We need the sleeve that grips the tool in a hydraulic chuck. Oil at 1,100 bar outside it must press it onto a 20 h6 shank (up to 0.013 small) and hold 150 Nm at a friction of 0.1. A side force of 1.8 kN acts 50 mm ahead of the nose.

It sits in a 23.5 bore, 48 deep, in an H13 body. Measured from the seat's floor, the body has oil recesses at 6 to 8.4 and 40.6 to 43, and a vent at 17.5. The nose face is at 48. The shank always reaches from there to 5 or deeper.

Runout may be 0.005, so the sleeve must not shift, and no oil may escape at its ends. The body hardens from about 1,030 °C, and the pair gets one high-temperature furnace run. Shanks arrive oily. Yearly need: 3,000.

The sleeve must be tight and immovable after one furnace run, so it is brazed with copper, which melts above the hardening temperature. H13, like the body, hardens in the same quench. It is turned from bar to 23.45, a gap of 0.025 a side that copper fills, and its bore is ground to 20.005 in the body.

Two bands, 17 long and 0.85 thick, start at 6 and 26, so their outer ends meet the recesses. About 15 MPa closes the play. The remaining 95 MPa over 34 mm of length gives 200 kN, or 200 Nm. Their centres are 20 apart and carry the side force as a couple.

The end lands, 6 and 5 long, are the joints. Each has a groove 0.8 wide and 0.75 deep for filler wire. Two channels cross the middle land, so that both chambers share the oil. A spiral groove 0.15 deep in the bore gives oil from the shank somewhere to go.

CAD program (FreeCAD, mm):

```python
"""Expansion sleeve."""

import FreeCAD as App
import Part
from FreeCAD import Vector

EDGE = 0.5
BORE_D = 20.005
SEAT_D = 23.5
SLEEVE_L = 48
SLEEVE_D, BAND_D, BAND_L, BAND_ZS, BAND_FILLET = SEAT_D - 0.05, 21.7, 17, (6, 26), 0.5
CHANNEL_W, CHANNEL_DEPTH, CHANNEL_COUNT = 3, 0.8, 2
BRAZE_GROOVE_W = 0.8
BRAZE_GROOVE_DEPTH = 0.75
BRAZE_ZS = (1.5, 46.6)
BRAZE_GROOVE_D = SLEEVE_D - 2 * BRAZE_GROOVE_DEPTH
DRAIN_W, DRAIN_DEPTH, DRAIN_LEAD, DRAIN_TURNS = 0.8, 0.15, 7.5, 6
DRAIN_END_D, DRAIN_END_W, DRAIN_END_Z = 20.5, 1.4, DRAIN_TURNS * DRAIN_LEAD


def half_section(*points):
    """A polygon of (diameter, z) corners."""
    corners = [Vector(d / 2, 0, z) for d, z in points]
    return Part.makePolygon(corners + corners[:1])


def rectangle(x, z, width, height):
    """A rectangle on the XZ plane, from its low corner."""
    return half_section(
        (2 * x, z), (2 * (x + width), z), (2 * (x + width), z + height), (2 * x, z + height)
    )


wall = Part.Face(half_section(
    (BORE_D, 0),
    (SLEEVE_D - 2 * EDGE, 0),
    (SLEEVE_D, EDGE),
    (SLEEVE_D, SLEEVE_L),
    (BORE_D + 2 * EDGE, SLEEVE_L),
    (BORE_D, SLEEVE_L - EDGE),
))
# Two oil chambers leave the thin bands that grip
for z in BAND_ZS:
    wall = wall.cut(Part.Face(rectangle(BAND_D / 2, z, BAND_L, BAND_L)))
for z in BRAZE_ZS:
    wall = wall.cut(Part.Face(rectangle(
        BRAZE_GROOVE_D / 2, z - BRAZE_GROOVE_W / 2, BRAZE_GROOVE_DEPTH, BRAZE_GROOVE_W
    )))
drain_end_w = DRAIN_END_D - BORE_D
wall = wall.cut(Part.Face(rectangle(
    BORE_D / 2 - drain_end_w / 2, DRAIN_END_Z - DRAIN_END_W / 2, drain_end_w, DRAIN_END_W
)))
sleeve = wall.Faces[0].revolve(Vector(0, 0, 0), Vector(0, 0, 1), 360)
chamber_corners = [
    e for e in sleeve.Edges
    if isinstance(e.Curve, Part.Circle) and abs(e.Curve.Radius - BAND_D / 2) < 1e-4
]
sleeve = sleeve.makeFillet(BAND_FILLET, chamber_corners)

# Channels across the middle land join the chambers
channel = Part.makeBox(
    2 * CHANNEL_DEPTH, CHANNEL_W, BAND_ZS[1] - BAND_ZS[0],
    Vector(SLEEVE_D / 2 - CHANNEL_DEPTH, -CHANNEL_W / 2, BAND_ZS[0] + BAND_L / 2),
)
for i in range(CHANNEL_COUNT):
    sleeve = sleeve.cut(channel.rotated(Vector(0, 0, 0), Vector(0, 0, 1), i * 360 / CHANNEL_COUNT))

# A spiral groove drains oily residue from the gripping surface
path = Part.Wire(Part.makeHelix(DRAIN_LEAD, DRAIN_LEAD, BORE_D / 2))
profile = rectangle(BORE_D / 2 - DRAIN_DEPTH, -DRAIN_W / 2, 2 * DRAIN_DEPTH, DRAIN_W)
groove = path.makePipeShell([profile], True, True)
for turn in range(DRAIN_TURNS + 1):
    start = (turn - 1) * DRAIN_LEAD
    sleeve = sleeve.cut(groove.translated(Vector(0, 0, start)))

result = sleeve
Part.show(result)
```
